- Holds a camera-tilt servo in a toy aircraft and anchors the camera's return spring.
- Datum: servo output axis at the aircraft's middle; x aft, y left, z down.
- Servo: case x -4.1 to 12.1, y -6.4 to 7.2, z ±4.1 mm. Two ears, 1 mm thick about z = 0, have holes at (13.9, 0) and (0, -8.2) for 1.4 x 4 mm tapping screws.
- Frame: three posts, about 3.2 mm across, come from below and end at z = 5.5, at (-1, -13.8), (10.1, -13.8) and (10.1, 13.8), with screw holes.
- Drive link: moves fore and aft at y = 10.1 to 11.2, ahead of x = 9.
- Camera ribbon: 8 mm wide, central, reaches back to x = -4.9.
- Spring: hooks on at x = 4, y = -11.2, z = 1.6; pulls forward with 0.7 N.
- Loads: 15 N mm at servo stall. Nothing may reach beyond z = 10.
- 100,000 yearly.

Between the servo's case at 4.1 mm and the posts' ends at 5.5 there is room for a flat plate of 1.4 mm. The servo is screwed to it, and both then go into the frame as a unit with three screws.

Two bosses reach 3.6 mm from the plate to the ears and take the servo's screws. Two short lips stand 0.1 mm from the case's front and left side, so the screws do not have to place it. Part-round collars find the posts before the strap is screwed down.

Ahead of the rear left post the plate stops at y = 9.8 to let the link pass, and a 2.5 mm fence along that edge guides the link. Only the left corner reaches forward; the rest of the front edge is set back, clear of the ribbon.

The spring's anchor is a peg with a lip. A window beside it lets the mould's steel reach behind the lip, so the part needs no slide. Loads are small, so moulded ABS is enough.

The model, in CadQuery:

```python
"""Servo strap. The servo is screwed on top of it; it lies on three posts of the frame, guides the link and anchors the spring.

Drawn from the aircraft's origin, with the brief's axes (z down): the brief's datum lies at (SERVO_X, 0, SERVO_Z), about (-35, 0, 14).
"""

import math
import cadquery as cq

DRAFT = 1
LEAD_IN = 0.3
SCREW_D = 1.4
PILOT_D = 1.1
CLEAR_D = 1.6
PIVOT_X, PIVOT_Z = -54.3, 19.2
RIBBON_W = 8
LINK = 20
LINK_SLOPE = 15
LINK_Y = 10.1
TILT = 90
SPRING_ARM, SPRING_Y, ANCHOR_X, ANCHOR_D = 5, -11.2, -31, 1.2
SERVO_X = PIVOT_X + LINK * math.cos(math.radians(LINK_SLOPE))
SERVO_Z = PIVOT_Z - LINK * math.sin(math.radians(LINK_SLOPE))
SERVO_L, SERVO_W, SERVO_Y = 16.2, 8.2, (-6.4, 7.2)
EAR_D, EAR_T, EAR_OUT = 3.2, 1, 1.8  # it lies flat, by one ear at its end and one at its foot
SERVO_EARS = [(SERVO_L - SERVO_W / 2 + EAR_OUT, 0), (0, SERVO_Y[0] - EAR_OUT)]
STRAP_X, STRAP_Y, STRAP_T = (-36, -24.9), 13.8, 1.4
STRAP_SCREWS = [(STRAP_X[0], -STRAP_Y), (STRAP_X[1], -STRAP_Y), (STRAP_X[1], STRAP_Y)]
Z_STRAP = SERVO_Z + SERVO_W / 2
POST_D = 3.2


def block(xs, ys, zs):
    """A box between two values on each axis."""
    size = [max(v) - min(v) for v in (xs, ys, zs)]
    return cq.Workplane("XY", origin=(min(xs), min(ys), min(zs))).box(*size, centered=False)


def post(d, z0, z1, at=(0, 0), draft=DRAFT):
    """A round post that is d across at z0 and narrows toward z1."""
    height = abs(z1 - z0)
    shrink = height * math.tan(math.radians(draft))
    return cq.Workplane(obj=cq.Solid.makeCone(d / 2, d / 2 - shrink, height, cq.Vector(*at, z0), cq.Vector(0, 0, z1 - z0)))


def turned(points, start=0, sweep=360):
    """A solid of revolution about z from its section (radius, height)."""
    section = cq.Workplane("XZ").polyline(points).close()
    return section.revolve(sweep, (0, 0, 0), (0, 1, 0)).rotate((0, 0, 0), (0, 0, 1), start)


def pilot(z0, z1, at):
    """The hole for a tapping screw, with a lead-in at its mouth z0."""
    neck = z0 + math.copysign(LEAD_IN, z1 - z0)
    return turned([(0, z0), (SCREW_D / 2, z0), (PILOT_D / 2, neck), (PILOT_D / 2, z1), (0, z1)]).translate((*at, 0))


servo_screws = [(SERVO_X + x, y) for x, y in SERVO_EARS]
top, edge, nose = Z_STRAP + STRAP_T, LINK_Y - 0.3, SERVO_X - SERVO_W / 2
front, rear, neck = STRAP_X[0] - EAR_OUT, STRAP_X[1] + EAR_OUT, RIBBON_W / 2 + 0.8
seat = SERVO_Z + EAR_T / 2
lip = PIVOT_Z - SPRING_ARM * math.sin(math.radians(TILT / 2)) - 0.4

plane = cq.Workplane("XY", origin=(0, 0, Z_STRAP))
outline = [
    (front, -STRAP_Y),
    (rear, -STRAP_Y),
    (rear, STRAP_Y),
    (rear - 2.8, STRAP_Y),
    (rear - 2.8, edge),
    (nose - 1.3, edge),
    (nose - 1.3, neck),
    (front, neck),
]
strap = (
    plane.polyline(outline).close().extrude(STRAP_T)
    .union(plane.pushPoints(STRAP_SCREWS).circle(EAR_OUT).extrude(STRAP_T))
    .union(plane.center(rear, 0).slot2D(2 * (servo_screws[0][0] - rear) + 2 * EAR_OUT, 2 * EAR_OUT).extrude(STRAP_T))
    .cut(plane.pushPoints(STRAP_SCREWS).circle(CLEAR_D / 2).extrude(STRAP_T))
)

for at in servo_screws:
    strap = strap.union(post(EAR_D + 0.1, Z_STRAP, seat, at))

strap = (
    strap
    .union(block((nose - 1.3, nose - 0.1), (neck, SERVO_Y[1]), (Z_STRAP - 1.5, Z_STRAP)))
    .union(block((rear - 4, rear), (SERVO_Y[1] + 0.1, SERVO_Y[1] + 1.3), (Z_STRAP - 1.5, Z_STRAP)))
    .union(block((nose - 1.3, rear - 4.5), (edge - 1.2, edge), (top, top + 2.5)))
)

collar = [
    (POST_D / 2 + 0.1, top),
    (POST_D / 2 + 1.1, top),
    (POST_D / 2 + 1.1, top + 1.2),
    (POST_D / 2 + 0.5, top + 1.2),
    (POST_D / 2 + 0.1, top + 0.6),
]
for at, start in zip(STRAP_SCREWS, (10, 95, 255)):
    strap = strap.union(turned(collar, start, 75).translate((*at, 0)))

x, r = ANCHOR_X, ANCHOR_D / 2
anchor = (
    cq.Workplane("XZ", origin=(0, SPRING_Y, 0))
    .polyline([(x - r, Z_STRAP), (x - r, lip - 1), (x + r + 0.7, lip - 1), (x + r + 0.7, lip), (x + r, lip), (x + r, Z_STRAP)])
    .close()
    .extrude(r, both=True)
)
# Steel reaches the lip of the spring's anchor through the window.
anchor_window = block((x + r, x + r + 1), (SPRING_Y - r, SPRING_Y + r), (lip, top))
strap = strap.union(anchor).cut(anchor_window)

for at in servo_screws:
    strap = strap.cut(pilot(seat, Z_STRAP + 0.4, at))

result = strap
```
